- Carries the upper body of a delivery robot on four posts.
- Datum: the robot's upright axis and this floor's underside; the front is -y.
- Posts below: M8 at (±140, -118), (±170, 70). Uprights above: M5 at (±170, -113), (±170, 40).
- Door tracks: M4 at x ±181 and ±165, y 140.5 and 159.5.
- Plastic ring below: 3.9 mm screws at (±180, -150), (±180, 10), (±100, 194).
- Slot ceiling below: M3 screws from underneath at (±90, -175), (±172, -68).
- Door lock: M3 at x -169.5, y 95 and 111. Door sensor: M3 at (184, 105).
- Front panel: screws at x ±140, 30 mm up, against faces at y -217.
- Plugs 22 mm across pass at (±170, -30).
- Stay inside a 400 x 470 outline.
- Clear the side panels' ribs at x ±191.5. At the rear, clear the bay surround, whose inside is at y 201 with 27 mm corner radii; beyond x ±164, surround and doors start at y 175.
- Load: 390 N over the uprights, three times that at a sill.
- 2,000 a year.

The uprights stand about 30 mm from the posts, so this plate is a short cantilever at each corner, and that sets its thickness. A corner carries 98 N. Over 30 mm that is 2.9 N m. I count on a 40 mm strip, less the post's 9 mm hole. In 3 mm steel this gives 63 MPa, and 190 at a sill, under the 235 of S235. Aluminium 5052 at 3 mm would sit at its limit there.

The outline and the clearance holes are laser cut in one go, so frame, tracks and ring share one reference. Two 30 mm wide tabs are bent up at the front edge and carry the front panel's lower screws without added brackets. The sensor's and the slot ceiling's M3 threads are tapped straight into the plate. The cable holes are 28 mm, to leave room for a bushing round a 22 mm plug. Black paint protects it.

The part in build123d (millimetres):

```python
"""Body floor, drawn at its height above the ground: its underside, the datum, is at z = 264."""

from build123d import *

WALL = 3
SEAM = 0.5
SILL_Z = 264
DOOR_SEAM_Y = 180
WELLS = [(90, -175), (172, -68)]  # screws of the slot's floor and ceiling
WAIST_SCREWS = [(180, -150), (180, 10), (100, 194)]
SLOT_POSTS = [(140, -118), (170, 70)]
FLOOR_T = 3
MID_TOP = 606
TOP_Z = 885
FLOOR_TOP = SILL_Z + FLOOR_T
UPRIGHT_X = 170
UPRIGHT_YS = (-113, 40)
FASCIA_GAP = 4
FRONT_BOSS_X, FRONT_BOSS_Y, FRONT_BOSS_ZS, TAB_W = 140, -217, (FLOOR_TOP + 27, MID_TOP + 27), 30
CABLE_HOLE = 28
TRUNK_WAY = (170, -30)
FLOOR_PORTS = [TRUNK_WAY]
DOOR_STEP = 16
DOORS = {  # set back by, from and to over its lips, wing's edge, way to open, side of the rack
    "upper": dict(inset=0, low=563, high=904, edge=DOOR_SEAM_Y + 1, way=-1, side=-1),
    "lower": dict(inset=DOOR_STEP, low=266, high=590, edge=175, way=1, side=1),
}
LEG_X = 187
INNER_Y = 224
INNER_T = 1.5
FASCIA_Y = INNER_Y - DOOR_STEP - FASCIA_GAP
TRACK_Y = 150
TRACK_T = 10
TRACK_GAP = 1
TRACK_PORT = 9.5
SENSOR_Y = 105
LOCK_Y = 103
LOCK_SCREW = 8
X, Y, Z = Vector(1, 0, 0), Vector(0, 1, 0), Vector(0, 0, 1)
SIDES = (-1, 1)
CUT = Mode.SUBTRACT
ON_BASE = (Align.CENTER, Align.CENTER, Align.MIN)


def both(points):
    """Each point on the left and on the right."""
    return [(side * x, *rest) for x, *rest in points for side in SIDES]


def whole(half):
    """A symmetric outline from its right half."""
    return [*half, *((-x, y) for x, y in reversed(half))]


def at_x(x):
    return Plane.YZ.offset(x)


def at_z(z):
    return Plane.XY.offset(z)


def rod(at, way, d, length, end_d=None, mode=Mode.ADD):
    """A cylinder, or a cone if it ends at another diameter."""
    with Locations(Plane(at, z_dir=way)):
        if end_d:
            Cone(d / 2, end_d / 2, length, align=ON_BASE, mode=mode)
        else:
            Cylinder(d / 2, length, align=ON_BASE, mode=mode)


def hole(at, way, d, depth):
    rod(at, way, d, depth, mode=CUT)


def holes(points, d):
    """Round holes in the sketch in hand."""
    with Locations(*points):
        Circle(d / 2, mode=CUT)


def folded(plane, face, t, radius, width):
    """Bent sheet, width wide about the plane: face lists the corners of one side, and the metal lies to its left."""
    points = [Vector(*p) for p in face]
    normals = [Z.cross((b - a).normalized()) for a, b in zip(points, points[1:])]
    pairs = list(zip(normals[:1] + normals, normals + normals[-1:]))
    back = [p + (m + n) * (t / (1 + m.dot(n))) for p, (m, n) in zip(points, pairs)]
    with BuildSketch(plane) as section:
        Polygon(*points, *reversed(back), align=None)
        for p, q, (m, n) in list(zip(points, back, pairs))[1:-1]:
            outer, inner = (p, q) if m.cross(n).Z > 0 else (q, p)
            fillet(section.vertices().sort_by_distance(inner)[0], radius)
            fillet(section.vertices().sort_by_distance(outer)[0], radius + t)
    extrude(section.sketch.moved(Location(plane.z_dir * (-width / 2))), width, dir=plane.z_dir)


def lock_place(door):
    """Each lock sits on the plate at its door's shut end, on the side away from the rack."""
    at = (-door["side"] * (LEG_X - door["inset"] - INNER_T), LOCK_Y, FLOOR_TOP if door["way"] > 0 else TOP_Z)
    return Plane(at, x_dir=X * door["way"], z_dir=Z * door["way"]).location


def track_x(door):
    return LEG_X - door["inset"] - TRACK_GAP


TRACK_HOLES = both([(track_x(d) - TRACK_T / 2, TRACK_Y + s * TRACK_PORT) for d in DOORS.values() for s in SIDES])
UPRIGHTS = both([(UPRIGHT_X, y) for y in UPRIGHT_YS])
LOW_SENSOR, HIGH_SENSOR = ((-d["side"] * (LEG_X - d["inset"] - 3), SENSOR_Y) for d in DOORS.values())  # at each door's open end
HIGH_LOCK_HOLES, LOW_LOCK_HOLES = ([(lock_place(d).position.X, LOCK_Y + k * LOCK_SCREW) for k in SIDES] for d in DOORS.values())


def front_tabs(underside, t, screw_z):
    """Two tabs, bent up from a plate's front edge, that carry the front panel."""
    for side in SIDES:
        face = [(FRONT_BOSS_Y, screw_z + 9), (FRONT_BOSS_Y, underside), (FRONT_BOSS_Y + 13, underside)]
        folded(at_x(side * FRONT_BOSS_X), face, t, t, TAB_W)
        hole((side * FRONT_BOSS_X, FRONT_BOSS_Y, screw_z), Y, 4.5, t)


with BuildPart() as floor:
    with BuildSketch(at_z(SILL_Z)) as outline:
        Polygon(*whole([(162, -205), (190, -165), (190, 168), (160, 168), (138, FASCIA_Y - WALL - SEAM)]), align=None)
        fillet(outline.vertices(), 3)
        holes(both(SLOT_POSTS), 9)
        holes(UPRIGHTS, 5.5)
        holes(TRACK_HOLES + both(WAIST_SCREWS), 4.5)
        holes([*both(WELLS), LOW_SENSOR], 3)
        holes(LOW_LOCK_HOLES, 3.4)
        holes(both(FLOOR_PORTS), CABLE_HOLE)
    extrude(amount=FLOOR_T)
    front_tabs(SILL_Z, FLOOR_T, FRONT_BOSS_ZS[0])

result = floor.part
```
